One toothed pulley is to serve three equal stepper motors in each unit: 12,000 a year.

Shaft: 3 mm, 12 mm long from the motor's face, with a flat 1 mm from the axis that begins 5.5 mm from the face. Torque: 45 mN m at most. Belts: GT2, 2 mm pitch.

On two motors the belt is 6 mm wide, its middle 8.1 mm from the motor's face. It drives a 32-tooth pulley at half speed, whose own flange is on the motor's side. On the third the belt is 3 mm wide, its middle 8.2 mm from the face, and the driven pulley's flange is on the side away from the motor. All three motors are fitted with their pulleys on, through openings 13.8 mm wide. The pulley must stay put without a set screw. Laboratory air, some solvent.

Half speed on 32 teeth means 16 teeth, with a pitch radius of 5.1 mm. At 45 mN m the belt pulls 45 / 5.1 = 8.8 N, which moulded acetal teeth bear easily. Aluminium pulleys with set screws would cost more and can work loose.

The toothed face is 7.2 mm long, for the wider belt. There is one flange only, 13 mm across, so it passes the 13.8 mm openings. The driven pulley guards the belt's other side. For the third motor the pulley simply goes on the other way round.

The bore is D-shaped, 0.08 mm under the shaft's diameter, and is pressed on until it meets the shoulder where the flat begins. A round 3.1 mm counterbore, 1 mm deep, lets the flangeless end pass that shoulder, which puts the belt where it belongs. The mould parts at the flange, so teeth and bore lie in one half and run true.

The model, in build123d:

```python
"""Motor pulley. Its teeth start at z = 0, with a lead-in for the belt. It is pressed on the shaft's flat, either way round, up to the shoulder."""

import math
from build123d import *

PRESS = 0.08
SHAFT_D = 3
SHAFT_FLAT = 1
SHAFT_SHOULDER = 5.5
BELT_PITCH = 2
BELT_LAND = 0.254
BELT_TOOTH = 0.75
MOTOR_TEETH = 16
MOTOR_FLANGE_D = 13
PULLEY_GAP, PULLEY_FACE, PULLEY_FLANGE = 4.5, 7.2, 1  # from the motor's face to the teeth; their length


def pitch_radius(teeth):
    return teeth * BELT_PITCH / (2 * math.pi)


CUT = Mode.SUBTRACT


def at_z(z):
    return Plane.XY.offset(z)


def polar(r, angle, centre=(0, 0)):
    return centre[0] + r * math.cos(math.radians(angle)), centre[1] + r * math.sin(math.radians(angle))


def d_shape(d, flat, mode=Mode.ADD, angles=(0,)):
    """A round with a flat on +x, or at each of the angles."""
    face = Face(Wire.make_circle(d / 2))
    for angle in angles:
        face &= Rot(0, 0, angle) * Pos(flat - d, 0) * Face.make_rect(2 * d, 2 * d)
    add(face, mode=mode)


def pins(plane, places, d, length, draft=0, mode=Mode.ADD):
    """Round bosses or holes from a plane; draft narrows them away from it."""
    end = d / 2 - abs(length) * math.tan(math.radians(draft))
    for place in places:
        seat = Plane(plane.from_local_coords(place), plane.x_dir, plane.z_dir * math.copysign(1, length))
        add(Solid.make_cone(d / 2, end, abs(length), seat) if draft else Solid.make_cylinder(d / 2, abs(length), seat), mode=mode)


def lead_in(plane, places, d, depth=0.4):
    """A chamfer at the mouths of holes that run from a plane the way of depth."""
    pins(plane, places, d + 2 * abs(depth), depth, 45, CUT)


def turned(*profile, mode=Mode.ADD):
    """A profile of (radius, z) revolved about z."""
    revolve(Face(Wire.make_polygon([(r, 0, z) for r, z in profile])), Axis.Z, mode=mode)


def pulley(teeth):
    """GT2 teeth: round grooves in the rim."""
    r, step, edges = pitch_radius(teeth) - BELT_LAND, 360 / teeth, []
    half = math.degrees(0.65 / r)
    for turn in (k * step for k in range(teeth)):
        edges.append(Edge.make_three_point_arc(polar(r, turn - half), polar(r - BELT_TOOTH, turn), polar(r, turn + half)))
        edges.append(Edge.make_three_point_arc(polar(r, turn + half), polar(r, turn + step / 2), polar(r, turn + step - half)))
    add(Face(Wire(edges)))


r, end = pitch_radius(MOTOR_TEETH), -PULLEY_FACE - PULLEY_FLANGE
with BuildPart() as wheel:
    with BuildSketch():
        pulley(MOTOR_TEETH)
    extrude(amount=-PULLEY_FACE)
    turned((r - 0.9, 0), (r, 0), (r, -0.9), mode=CUT)
    pins(at_z(-PULLEY_FACE), [(0, 0)], MOTOR_FLANGE_D, -PULLEY_FLANGE)
    with BuildSketch():
        d_shape(SHAFT_D - PRESS, SHAFT_FLAT - PRESS / 2)
    extrude(amount=end, mode=CUT)
    pins(Plane.XY, [(0, 0)], SHAFT_D + 0.1, PULLEY_GAP - SHAFT_SHOULDER, mode=CUT)
    lead_in(Plane.XY, [(0, 0)], SHAFT_D + 0.1, -0.3)
    lead_in(at_z(end), [(0, 0)], SHAFT_D - PRESS, 0.3)

result = wheel.part
```
